- Removable rear cover of a free-standing electrical cabinet, taken off for service.
- Datum: the cabinet's middle line and the floor. The opening is 490 wide, from 160 to 1,600 up.
- Eight M5 nuts sit in the side flanges, 255 left and right, at 220, 710, 1,200 and 1,690 up.
- A foam tape 18 wide and 3 thick seals it. Spacers on the screws stop the tape at 2.
- The cabinet is 540 wide and 1,760 high. Cable glands below need the wall free up to 100.
- A fan keeps a slight pressure inside against metal dust.
- The cabinet holds mains voltage. A 4 mm² earth wire from its side ends on an M6 weld stud on the cover's inner face, 130 right of the middle line seen from behind and 420 up.
- 30 a year. One person should be able to lift it.

I keep this a flat laser-cut sheet, DC01 2 mm thick and painted. It has no bends, lies flat for coating and weighs 13 kg, which one person can handle.

It measures 530 × 1,615 and runs from 142 to 1,757 up. At the bottom it laps the opening by 18, the tape's width. At the sides it laps 20 and stays 5 inside the cabinet's edge. The top goes up past the last pair of nuts to 3 below the cabinet's top.

The eight holes are 5.5, 10 from the side edges, so the tape surrounds them. The screws stand 490 apart and the edges are not folded, so the sheet can bow between them. The soft tape should follow; that is to be tested for dust.

Paint and tape part the sheet from the cabinet's metal, so the screws alone are no sure earth. The earth stud is bought and not in the model. It must be welded on before painting, with its seat for the wire masked.

The model, in FreeCAD:

```python
"""Back panel, seen from behind. The origin is the middle of its inner face, 949.5 above the floor; y points up."""

import FreeCAD as App
import Part
from FreeCAD import Vector

BOTH = (-1, 1)
CLEAR = {3: 3.4, 4: 4.5, 5: 5.5, 6: 6.6, 8: 9, 10: 11, 12: 13.5, 16: 17.5, 20: 22}  # clearance holes, ISO 273
CAB_W = 540
CAB_H = 1760
CAB_T = 2
CAB_LID = 3
CAB_POST = 25
CAB_OPEN = CAB_W - 2 * CAB_POST
BACK_Z = 160
BACK_SCREW_Z = (220, 710, 1200, 1690)
BACK_LAP = 18
BACK, BACK_MIDDLE = (CAB_W - 10, CAB_H - CAB_LID - BACK_Z + BACK_LAP), (CAB_H - CAB_LID + BACK_Z - BACK_LAP) / 2
BACK_HOLES = [(s * (CAB_OPEN / 2 + 10), z - BACK_MIDDLE) for s in BOTH for z in BACK_SCREW_Z]

size = BACK
t = CAB_T
holes = [(CLEAR[5], BACK_HOLES)]
radius = 2

plate = Part.makeBox(size[0], size[1], t, Vector(-size[0] / 2, -size[1] / 2, 0))
corners = [e for e in plate.Edges if e.BoundBox.ZLength > t / 2]
plate = plate.makeFillet(radius, corners)
for d, places in holes:
    plate = plate.cut([Part.makeCylinder(d / 2, t, Vector(u, v, 0)) for u, v in places])

result = plate
Part.show(result)
```
